- Holds and guides a compression spring that presses on a sliding bearing block in a side frame, and lets the works trim its force.
- Datum: the block's face at rest, x = 0, x pointing away from it. The block can come out to x = 2.
- Frame: 4 mm thick. A slot 9.3 mm high runs from the block to its closed end at x = 38. Between x = 21 and 34 it widens to 22 mm for a spanner.
- Spring: 5.6 mm inside, 24 mm long as fitted, up to 45 N.
- Nut: M5 self-locking, 8 mm across flats, 6.2 mm high; it backs the spring and needs 2 mm of adjustment each way.
- A gear turns 6 mm from the frame's middle plane.
- 4,800 a year, six per machine.

The frame's slot can hold the stud without any screw: a fork straddles the plate, and the spring itself pushes it home against the slot's closed end.

The head is 9 mm across, to pass the 9.3 mm slot, and runs from x = 34 to 46. A slit 4.15 mm wide, 8 mm deep, takes the 4 mm frame. The head stands 4.5 mm from the frame's middle plane, clear of the gear. At 45 N on about 36 mm2 the contact is lightly loaded.

The shank is threaded M5 and leaves the spring 0.3 mm all round. It starts at x = 3, so 1 mm remains when the block is fully out. The nut's far side stands at 30.2 mm, and at 32.2 mm when backed off, still short of the head.

It is turned from free-cutting steel, slit in soft jaws and blackened.

The part in CadQuery (millimetres):

```python
"""Nip stud. Its fork straddles the frame; it guides a nip spring, which its nut trims by 11 N each way; z = 0 is the block's face."""

import cadquery as cq

FRAME_T = 4
LIFT = 2
NIP_TIP, NIP_HEAD, NIP_FORK, NIP_END, NIP_HEAD_D = LIFT + 1, 34, 38, 46, 9  # along a spring's stud, from the block


stud = (
    cq.Workplane("XY", origin=(0, 0, NIP_TIP))
    .circle(5 / 2)
    .extrude(NIP_HEAD - NIP_TIP)
    .faces("<Z")
    .edges()
    .chamfer(0.6)
    .faces(">Z")
    .workplane()
    .circle(NIP_HEAD_D / 2)
    .extrude(NIP_END - NIP_HEAD)
)
fork = cq.Workplane("XY", origin=(0, 0, NIP_FORK)).box(
    2 * NIP_HEAD_D, FRAME_T + 0.15, NIP_END, centered=(True, True, False)
)

result = stud.cut(fork)
```
